- Stands upright on the sliding crosshead of a turbine's spear drive. It stops the crosshead from turning, and carries the plate that works two limit switches.
- All heights count from the crosshead's axis.
- Crosshead: top flat at 30 mm; a 20 mm bore down to 14 mm, a 10 mm bore down to −17.5 mm, then an M8 thread through to the underside at −32 mm.
- Fixed guide slot: 20.1 mm wide, from 76 to 98 mm.
- Above the slot the post passes between two switches whose bodies are 21 mm apart.
- Switch plate: 10 mm thick, underside at 127.5 mm, with an 11 mm hole.
- Travel is 64 mm at 2.7 mm/s. In an overload the crosshead is twisted with 60 N m.
- Needed: 40 a year, for a damp powerhouse.

This post is a lever: the slot holds it at about 87 mm, so 60 N m becomes 60 / 0.087 = 690 N.

The M8 foot pulls a shoulder down on the step at 14 mm. A 19.96 mm body and a 9.96 mm dog fit the two bores. If the dog's end alone steadied the post, it would take 690 × 57 / 47 = 840 N. Acting 31 mm below the shoulder, that bends the dog's root to 840 × 31 / 97 mm³ = 270 MPa. Mild steel would yield there, so I use 42CrMo4, bought tempered to a yield of 750 MPa.

The body keeps its 19.96 mm up to the slot's top, for 0.14 mm of play. Above that it drops to 16 mm, which leaves 2.5 mm to each switch instead of half a millimetre. Flats 13 mm apart on this stem take a spanner.

The stem's end carries the switch plate, and an M10 thread above it takes a nut. All but the flats is round, so it is turned from bar, then blackened.

The part in CadQuery (millimetres):

```python
"""Guide post. z is the height above the crosshead's axis. It stands in the crosshead's stepped socket, and its thread holds in the far wall."""

import cadquery as cq

PAD_H = 98
POST_STEM_D = 16
POST_D = 20
POST_DOG_D = 10
POST_PLAY = 0.04
SWITCH_BLOCK_H = 22
SWITCH_AXIS = 12.5
STRIKER_T = 10
STRIKER_H = PAD_H + SWITCH_BLOCK_H + SWITCH_AXIS - STRIKER_T / 2
POST_FOOT, POST_DOG_FROM, POST_DOG_TO, POST_TOP, POST_FLATS, POST_FLATS_H, POST_FLATS_L = -31, -17, 14, STRIKER_H + STRIKER_T + 13, 13, STRIKER_H - 14, 12


def stepped(start, *steps, lead=1):
    """Half section of a shaft from its diameters and the z at which each ends, with a lead-in on every step."""
    points, sizes = [(0, start)], [0, *(d for d, _ in steps), 0]
    for k, (d, end) in enumerate(steps):
        r, before, after = d / 2, sizes[k], sizes[k + 2]
        if d > before:
            c = min(lead, (d - before) / 5)
            points += [(r - c, start), (r, start + c)]
        else:
            points.append((r, start))
        if d > after:
            c = min(lead, (d - after) / 5)
            points += [(r, end - c), (r - c, end)]
        else:
            points.append((r, end))
        start = end
    return cq.Workplane("XZ").polyline([*points, (0, start)]).close()


post = stepped(
    POST_FOOT,
    (8, POST_DOG_FROM - 2.5),
    (6.2, POST_DOG_FROM),
    (POST_DOG_D - POST_PLAY, POST_DOG_TO),
    (POST_D - POST_PLAY, PAD_H),
    (POST_STEM_D, STRIKER_H),
    (10, POST_TOP),
    lead=0.5,
).revolve(360, (0, 0), (0, 1))

# for a spanner
flats = (
    cq.Workplane("XY", origin=(0, 0, POST_FLATS_H))
    .pushPoints([(side * (POST_FLATS + POST_D) / 2, 0) for side in (-1, 1)])
    .box(POST_D, POST_D, POST_FLATS_L)
)

result = post.cut(flats)
```
